Design the pinion that drives a crawler robot's wheel axle. It meshes with a spur wheel of 66 teeth, module 2.5, 20 degree pressure angle and 22 mm face, at a centre distance of 107.5 mm. It sits on a reducer's output shaft, 22 mm in diameter and 30.5 mm long from a 30 mm shoulder to its end, with a key 6 mm wide and 28 mm long that stands 2.5 mm proud, and an M8 thread in the end. The wheel's near face is level with the shoulder. Torque is 110 N m running and 175 N m at starts, in both directions, at 30 rpm in fluid grease. Yearly need: 200.

Centre distance and module leave 20 teeth, on a 50 mm pitch circle. There 110 N m makes a tooth force of 4.4 kN. Over a 22 mm face the contact stress comes to about 1,080 MPa, too much for a through-hardened steel, so I take 16MnCr5 and case harden it. The teeth are hobbed, 0.15 mm thin for backlash, and the bore is ground after hardening.

The pinion is 31 mm long, though the wheel needs only 22. That makes it 0.5 mm longer than its seat, so a washer and screw on the shaft's end clamp it against the shoulder.

The keyway reaches 13.8 mm from the axis. Between its corners and the tooth roots 7.8 mm of steel is left, more than the tooth's own height of 5.6, so the rim is not the weak place. The key's flank bears about 180 MPa at the running torque.

The model, in build123d:

```python
"""Pinion."""

import math
from build123d import *

LEAD = 0.5  # lead-in chamfer


def polar(radius, angle, about=(0, 0)):
    return about[0] + radius * math.cos(math.radians(angle)), about[1] + radius * math.sin(math.radians(angle))


def stepped(z, *steps, bore=False):
    """A turned contour (r, z) from z upward. A step is (diameter, end) or, for a cone, (diameter, end, diameter there). Each free corner gets the lead-in."""
    points, way = [], 1 if bore else -1
    for k, (d, end, *cone) in enumerate(steps):
        last = cone[0] if cone else d
        before = steps[k - 1][2 if len(steps[k - 1]) > 2 else 0] if k else None
        after = steps[k + 1][0] if k + 1 < len(steps) else None
        opens = [not cone and d > 0 and (other is None or (other - d) * way > 2 * LEAD) for other in (before, after)]
        points += [(d / 2 + way * LEAD, z), (d / 2, z + LEAD)] if opens[0] else [(d / 2, z)]
        points += [(last / 2, end - LEAD), (last / 2 + way * LEAD, end)] if opens[1] else [(last / 2, end)]
        z = end
    return [p for k, p in enumerate(points) if not k or p != points[k - 1]]


GEAR_M = 2.5
PINION_TEETH = 20
BACKLASH = 0.15
PINION_W, PINION_BORE = 31, 22
PINION_KEYWAY = (6, 13.8)
UP = Vector(0, 0, 1)


def turned(outside, inside=None):
    """The half section between two contours, to be revolved about z."""
    with BuildSketch(Plane.XZ) as section:
        Polygon(*outside, *(inside[::-1] if inside else [(0, outside[-1][1]), (0, outside[0][1])]), align=None)
    return section.sketch


def teeth(count):
    """Involute spur teeth of 20 degrees, one of them on +x."""
    pitch_r = GEAR_M * count / 2
    base, tip, root = pitch_r * math.cos(math.radians(20)), pitch_r + GEAR_M, pitch_r - 1.25 * GEAR_M
    involute = lambda r: math.sqrt(max((r / base) ** 2 - 1, 0)) - math.acos(min(base / r, 1))
    half = lambda r: math.degrees((math.pi * GEAR_M / 2 - BACKLASH) / (2 * pitch_r) + involute(pitch_r) - involute(r))
    radii = [root + (tip - root) * k / 6 for k in range(7)]
    with BuildLine() as tooth:
        Spline(*[polar(r, -half(r)) for r in radii])
        ThreePointArc(polar(tip, -half(tip)), (tip, 0), polar(tip, half(tip)))
        Spline(*[polar(r, half(r)) for r in radii[::-1]])
        ThreePointArc(polar(root, half(root)), polar(root, 180 / count), polar(root, 360 / count - half(root)))
    return Face(Wire([edge.rotate(Axis.Z, k * 360 / count) for k in range(count) for edge in tooth.edges()]))


PINION_INSIDE = stepped(-PINION_W, (PINION_BORE, 0), bore=True)

with BuildPart() as pinion:
    extrude(teeth(PINION_TEETH), PINION_W, dir=-UP)
    revolve(turned(PINION_INSIDE), Axis.Z, mode=Mode.SUBTRACT)
    Box(PINION_KEYWAY[1], PINION_KEYWAY[0], PINION_W, align=(Align.MIN, Align.CENTER, Align.MAX), mode=Mode.SUBTRACT)

result = pinion.part
```
